Needed: a contact that bridges the gap between one drive carrier and the next above it, along the front. Datum: middle of the drive's front face, at mid-height; x right, y rear, z up; mm.

- The neighbour's bare steel land lies at z 5.3, from x -24.8 to 27.5 and y -9.9 to -1. It slides in from the front.
- The part sits on a casting whose top is at z 4, in a step sunk to z 3.65, under a 0.2 tape that ends at y -4.5. Pockets in the casting, 7.7 apart, let it yield ahead of y -2.6 and stop it after 0.6 of travel.
- Earth is a steel frame with its front face at y -0.8. The casting's 2.2 pegs at x -14.5 and 15, z 0, pass into it.
- Air rooms between the pegs reach up to z 2.35.
- It must not take a set; 200,000 a year.

I make it as one comb of 17-7 PH stainless strip, 0.15 mm thick, blanked and formed soft, then hardened to TH1050. Seven fingers at the pockets' pitch each end in a dome, about 4.2 mm wide, 7 mm long and 1.6 mm high. A round dome lets the neighbour slide over it without catching.

Spring-temper 301 would not take this dome. Across it the strip measures 5.7 mm over a width of 4.2, a third more, and that temper stretches by only a few per cent; even with the free rim drawing in, it would split. Soft 17-7 PH stretches by about a third, and the rim's drawing in spares it part of that. Hardened, it yields at 1030 MPa or more. The hardening is done in vacuum, since in air the strip would scale, and scale insulates the domes and ears.

In hardening the strip grows by 0.4% or so. Between the peg holes that is 0.12 mm, and they have only 0.1 mm of play, so the blank is made smaller by as much. The model has the hardened sizes.

The fingers are bent up by 4.5 degrees where they leave the tape. This puts the free domes at z 5.7, so the land presses them down by 0.4 mm.

The neck is 3 mm wide and bends from y -2.6. By a beam sum, 0.4 mm takes about 1.3 N. At 5.8 mm from the root, on a section modulus of 0.011 mm3, that is about 690 MPa, two thirds of the yield. At the 0.6 mm stop it is about 1030 MPa, which is the least yield itself, so set is still to be tested.

The rear edge turns down in a web that ends at z 2.35, above the air rooms. Two 4 mm ears reach on down to the pegs, where they are clamped against the frame.

CAD program (CadQuery, mm):

```python
"""EMI spring."""

import cadquery as cq

CARRIER_T = 8
MID = CARRIER_T / 2
SHEET_T = 0.8
CROSS_Y = 0  # the cross member lies on the drive's front face, and nothing of the carrier stands behind it
EAR_X = (-14.5, 15)  # pegs that also hold the EMI spring and land
PEG_HOLE_D = 2.3
BODY_X = 39.6
BODY_REAR = CROSS_Y - SHEET_T
DOMES, DOME_PITCH, DOME_X, DOME_Y = 7, 7.7, 0.6, -8.4
DOME_AT = [(DOME_X + (i - (DOMES - 1) / 2) * DOME_PITCH, DOME_Y) for i in range(DOMES)]
DOME_W, DOME_L, DOME_H, FINGER_LIFT = 4.2, 7, 1.6, 4.5  # at the bay's 9.3 pitch the neighbour presses the domes down by 0.4
EMI_T, EMI_R, EMI_WEB, SPINE_Y, NECK_W = 0.15, 0.6, 1.3, -2.6, 3  # all sizes are as hardened; the soft blank is 0.4% smaller
EAR_W = 4
STRIP_L, STRIP_Y, STRIP_T = 54.8, -4.6, 0.2
SPINE_L = STRIP_L - 0.4
EMI_Z = MID - STRIP_T - EMI_T


def dome(less):
    """The whole spheroid of which a dome is the cap, made smaller by less."""
    r = (DOME_W**2 / 4 + DOME_H**2) / (2 * DOME_H)
    return (
        cq.Workplane("YZ", origin=(0, 0, EMI_Z + EMI_T + DOME_H - r))
        .ellipseArc(r * DOME_L / DOME_W - less, r - less, 180, 360, startAtCurrent=False)
        .close()
        .revolve(360, (0, 0), (1, 0))
    )


def lifted(shape):
    """A finger is bent up where it leaves the tape."""
    y = STRIP_Y - DOME_Y
    return shape.rotate((0, y, EMI_Z), (1, y, EMI_Z), -FINGER_LIFT)


pierced = True

above = cq.Workplane(origin=(0, 0, EMI_Z)).box(2 * DOME_W, 2 * DOME_L, 2 * DOME_H, centered=(True, True, False))
tongue = cq.Workplane(origin=(0, 0, EMI_Z)).box(NECK_W, STRIP_Y - DOME_Y, EMI_T, centered=(True, False, False))
finger = dome(0).intersect(above).union(tongue).cut(dome(EMI_T))

y, foot, top = BODY_REAR - EMI_T, -EAR_W / 2, EMI_Z + EMI_T
outer_r = EMI_R + EMI_T
spring = (
    cq.Workplane("YZ", origin=(DOME_X, 0, 0))
    .moveTo(SPINE_Y, top)
    .lineTo(SPINE_Y, EMI_Z)
    .lineTo(y - EMI_R, EMI_Z)
    .tangentArcPoint((EMI_R, -EMI_R))
    .lineTo(y, foot)
    .lineTo(BODY_REAR, foot)
    .lineTo(BODY_REAR, top - outer_r)
    .tangentArcPoint((-outer_r, outer_r))
    .close()
    .extrude(SPINE_L / 2, both=True)
)

# the web keeps two ears, which are riveted between body and frame
ears_at = [(x, 0) for x in EAR_X]
web_z = EMI_Z - EMI_WEB
ears = cq.Workplane("XZ", origin=(0, BODY_REAR, 0)).pushPoints(ears_at).rect(EAR_W, CARRIER_T).extrude(EMI_T)
waste = (
    cq.Workplane("XZ", origin=(0, BODY_REAR, 0))
    .center(0, (web_z - MID) / 2)
    .rect(2 * BODY_X, web_z + MID)
    .extrude(EMI_T)
    .cut(ears)
)
spring = spring.cut(waste)
if pierced:
    holes = cq.Workplane("XZ", origin=(0, BODY_REAR, 0)).pushPoints(ears_at).circle(PEG_HOLE_D / 2).extrude(EMI_T)
    spring = spring.cut(holes)

necks = (
    cq.Workplane(origin=(0, (STRIP_Y + SPINE_Y) / 2, EMI_Z))
    .pushPoints([(x, 0) for x, _ in DOME_AT])
    .rect(NECK_W, SPINE_Y - STRIP_Y)
    .extrude(EMI_T)
)
spring = spring.union(necks)
for dome_x, dome_y in DOME_AT:
    spring = spring.union(lifted(finger).translate((dome_x, dome_y, 0)))

result = spring
```
